- Holds one brush, its spring and its terminal in a small DC motor, and insulates them from the rest.
- Datum: the motor's axis; distances run outward along the brush.
- Commutator surface at 9 mm.
- Metal brush guide: 5.8 mm square outside, from 10.5 to 24 mm, held by a tab 2.4 mm wide that is folded outward at its outer end.
- Coil spring, 4.6 mm in diameter, behind the brush out to 41.5 mm. There a 0.46 mm sheet terminal, 4.8 mm wide, takes its 1.4 N and needs a wall to grip.
- Motor cap: radial socket, 8.4 mm high at its inner end and ending at 27.9 mm, with a pocket to one side. A 2.2 mm screw comes in square to the brush at 24.6 mm, 5.4 mm aside.
- A 1.5 mm lead leaves from the terminal; pulls on it must not reach the solder.
- Free room out to 55 mm. Warm, dry air.
- Two a motor, 100,000 a year.

This is a long insulating tube with different widths at its two ends. It is moulded in glass-filled PBT with two slides that meet at 24 mm. The inner one forms the guide's 5.8 mm seat, the outer one the spring's 5.3 mm channel. The step between them stops the guide, and a window behind it takes the guide's tab.

The barrel is 8.3 mm square and leaves walls of a little over 1 mm. A screw through such a wall would squeeze the guide and jam the brush, so it goes into a solid lug beside the channel and draws that against the socket's roof.

Outside the socket the holder widens to 14 mm. Of these wings, only the one away from the lug stops on the cap and sets the depth. The other reaches 7 mm from the middle and faces the pocket's open mouth, which reaches 8 mm. The wing that stops on the cap also has two slots, 5.8 × 1.7 mm, through which the lead is woven, so friction takes the pull. At 45.2 mm the front wall ends in a notch for the terminal's clip, with a second window for its tab.

The part in build123d (millimetres):

```python
"""Brush holder."""

import math
from build123d import *

def slope(angle):
    return math.tan(math.radians(angle))


MOULD_DRAFT, SLIDE_DRAFT = 1, 0.6
SOCKET_TO = 27.9
SOCKET_PLAY = 0.1
HOLDER_FROM, HOLDER_TO, HOLDER_W, HOLDER_CORNER = 12.5, 46, 8.3, 2
WING_W, WING_T = 14, 3.7
LUG = (24.6, 5.4)
LUG_R = 2.3
LUG_PILOT_D = 1.65
GRIP_FROM, GRIP_TO, GRIP_H = 32.4, 41, 0.6
LEAD_Y = -5.2
LEAD_SLOTS = (32, 41.2)
LEAD_SLOT_L = 5.8
LEAD_SLOT_W = 1.7
GUIDE_FROM = 10.5
GUIDE_L = 13.5
GUIDE_T = 0.3
GUIDE_BORE = 5.2
WINDOW_L = 1.8
WINDOW_W = 3
GUIDE_W = GUIDE_BORE + 2 * GUIDE_T
CHANNEL_W = 5.3
CLIP_TO = 45.2
CLIP_PLAY = 0.2
TAG_W = 4.8
TAB_R, TAB_W = 41.1, 3.4
TAB_WINDOW_L = 1.2


def rounded(corners):
    """The face inside corners (x, y, radius)."""
    with BuildSketch() as sketch:
        with BuildLine():
            FilletPolyline(*(c[:2] for c in corners), radius=[c[2] for c in corners], close=True)
        make_face()
    return sketch.sketch


def holder_section(play=0.0):
    """Across a brush holder's barrel, seen along x."""
    half = HOLDER_W / 2
    narrow = half - HOLDER_W * slope(MOULD_DRAFT)
    with BuildSketch() as barrel:
        with BuildLine():
            corners = [(-half - play, -half), (half + play, -half), (narrow + play, half + play), (-narrow - play, half + play)]
            FilletPolyline(*corners, radius=[0, 0, HOLDER_CORNER, HOLDER_CORNER], close=True)
        make_face()
    return barrel.face()


def channel_rooms(past=0.0):
    """The seat of the brass guide, and the spring's channel behind it; both widen toward their mouths."""
    shoulder, rooms = GUIDE_FROM + GUIDE_L, []
    for width, corner, end in ((GUIDE_W, 2 * GUIDE_T, HOLDER_FROM - past), (CHANNEL_W, GUIDE_T, HOLDER_TO + past)):
        with BuildPart() as room:
            with BuildSketch(Plane.YZ.offset(shoulder)):
                RectangleRounded(width, width, corner)
            extrude(amount=end - shoulder, taper=-SLIDE_DRAFT)
        rooms.append(room.part)
    return rooms


front, lug_from, lug_to, lug_side = -HOLDER_W / 2, LUG[0] - LUG_R, SOCKET_TO + 0.8, LUG[1] + LUG_R
socket_roof = Plane(origin=(HOLDER_FROM - 2, 0, HOLDER_W / 2 + SOCKET_PLAY), z_dir=(-slope(SLIDE_DRAFT), 0, 1))
with BuildPart() as holder:
    with BuildSketch(Plane.XY.offset(front)):  # lug, whose top lies on the roof of the socket
        add(rounded([(lug_from, 0, 0), (lug_to, 0, 0), (lug_to, lug_side, 0.5), (lug_from, lug_side, LUG_R)]))
    extrude(amount=HOLDER_W + 1, taper=MOULD_DRAFT)
    split(bisect_by=socket_roof, keep=Keep.BOTTOM)
    extrude(Plane.YZ.offset(HOLDER_FROM) * holder_section(), amount=HOLDER_TO - HOLDER_FROM, dir=(1, 0, 0))
    with BuildSketch(Plane.XY.offset(front)):  # wings; the one away from the lug stops on the rear cap
        with Locations((SOCKET_TO, 0)):
            Rectangle(HOLDER_TO, WING_W, align=(Align.MIN, Align.CENTER))
    extrude(amount=WING_T, taper=MOULD_DRAFT)
    with BuildSketch(Plane.XY.offset(front + WING_T)):  # raised grips
        with Locations((GRIP_FROM, 0)):
            Rectangle(GRIP_TO - GRIP_FROM, WING_W - 2 * WING_T * slope(MOULD_DRAFT), align=(Align.MIN, Align.CENTER))
    extrude(amount=GRIP_H, taper=MOULD_DRAFT)
    split(bisect_by=Plane.YZ.offset(HOLDER_TO), keep=Keep.BOTTOM)
    add(channel_rooms(), mode=Mode.SUBTRACT)
    with BuildSketch(Plane.XY.offset(front)):
        with Locations((GUIDE_FROM + GUIDE_L, 0)):  # window for the guide's tab
            Rectangle(WINDOW_L, WINDOW_W, align=(Align.MIN, Align.CENTER))
        with Locations((TAB_R, 0)):  # window for the terminal's tab
            Rectangle(TAB_WINDOW_L, TAB_W + CLIP_PLAY, align=(Align.MAX, Align.CENTER))
        with Locations((CLIP_TO, 0)):  # notch for the terminal's clip
            Rectangle(HOLDER_TO - CLIP_TO, TAG_W + CLIP_PLAY, align=(Align.MIN, Align.CENTER))
    extrude(amount=-front, mode=Mode.SUBTRACT)
    with BuildSketch(Plane.XY.offset(front)):  # pilot hole, which widens toward the screw
        with Locations(LUG):
            Circle(LUG_PILOT_D / 2)
    extrude(amount=HOLDER_W + 1, taper=-SLIDE_DRAFT, mode=Mode.SUBTRACT)
    with BuildSketch(Plane.XY.offset(front)):  # the lead is woven through these slots, which take its pull
        with Locations(*((x, LEAD_Y) for x in LEAD_SLOTS)):
            SlotOverall(LEAD_SLOT_L, LEAD_SLOT_W)
    extrude(amount=WING_T + GRIP_H, taper=-SLIDE_DRAFT, mode=Mode.SUBTRACT)

result = holder.part
```
